A handle on a cabinet door works a switch on the back plate, and this shaft joins the two. It stays with the switch when the door opens and must find the handle again when the door shuts, though doors hang crooked.

All distances are from the back plate. The switch's hub has a 6.15 mm square socket from 69.8 to 84 mm, with an M4 set screw at 79.5 that fixes the shaft's depth. Behind the socket the way is free back to 42 mm.

The handle's coupling has a funnel 10.6 mm wide at its mouth, at 145 mm. It leads into a round bore, 8.5 mm across at its narrow end, that closes in a cone from 157.5 to 163.5 mm. The depth may be 3 mm out. A 3 x 16 mm cross pin at 150 mm engages a slot in the coupling, and a latch behind that pin holds the door shut.

The hand turns it 90 degrees with up to 5 Nm, 20,000 times. It sits in a dry cabinet. 30,000 a year.

Square bar needs no key or flat to carry torque, and drawn 6 mm bar already fits the socket. So the shaft is sawn from stock, pointed on a lathe, cross drilled and zinc plated.

It is 112 mm long, from 48.5 to 160.5 mm. The tip stops 3 mm short of the coupling's end, which is the depth error allowed. At the back, 21 mm runs on behind the socket, so the same shaft can be drawn forward for a deeper door.

The point is a cone, 5.6 mm long at the bar's corners, that ends 1.6 mm across. In a funnel 10.6 mm wide it can arrive (10.6 - 1.6) / 2 = 4.5 mm off centre and still be caught. The bore then draws shaft and handle into line, and what the door does not give, the bar must. Bent 4.5 mm over the 71 mm from socket to bore, it would see 3 x 210,000 x 3 x 4.5 / 71² = 1,700 MPa and stay bent. As the bar turns, its corners come into the bend; they lie 4.1 mm from its middle, where the flats lie 3, and see a third more. So with the door shut, the handle must sit within 0.7 mm of the shaft's line, which keeps the corners to 3 x 210,000 x 4.1 x 0.7 / 71² = 360 MPa; drawn C45 yields above 500.

The cross pin sits in a 3 mm hole, 10.5 mm from the tip. At 5 Nm it presses on the ends of that hole with 6 x 5,000 / (3 x 6²) = 280 MPa, so I chose C45 steel. Between socket and pin the bar twists about 1.3 degrees at that torque, which the hand will hardly notice.

CAD program (CadQuery, mm):

```python
"""Shaft. Z = 0 lies 141 mm in front of the back plate, and Z points toward the handle."""

import cadquery as cq

SHAFT = 6
GUIDE_R = 4.3
CROSS_PIN_Z = 9
SHAFT_END = 19.5
SHAFT_LENGTH = 112
POINT = 6
POINT_R = 0.8

# its point finds the coupling; the other end is cut to the door's distance
shaft = (
    cq.Workplane("XY")
    .workplane(offset=SHAFT_END)
    .rect(SHAFT, SHAFT)
    .extrude(-SHAFT_LENGTH)
    .edges("|Z")
    .fillet(0.4)
)
point = (
    cq.Workplane("XZ")
    .polyline([(POINT_R, SHAFT_END), (GUIDE_R, SHAFT_END - POINT), (GUIDE_R, SHAFT_END)])
    .close()
    .revolve(360, (0, 0, 0), (0, 1, 0))
)
cross_pin = cq.Workplane("XZ").center(0, CROSS_PIN_Z).circle(1.5).extrude(SHAFT, both=True)

result = shaft.cut(point).cut(cross_pin)
```
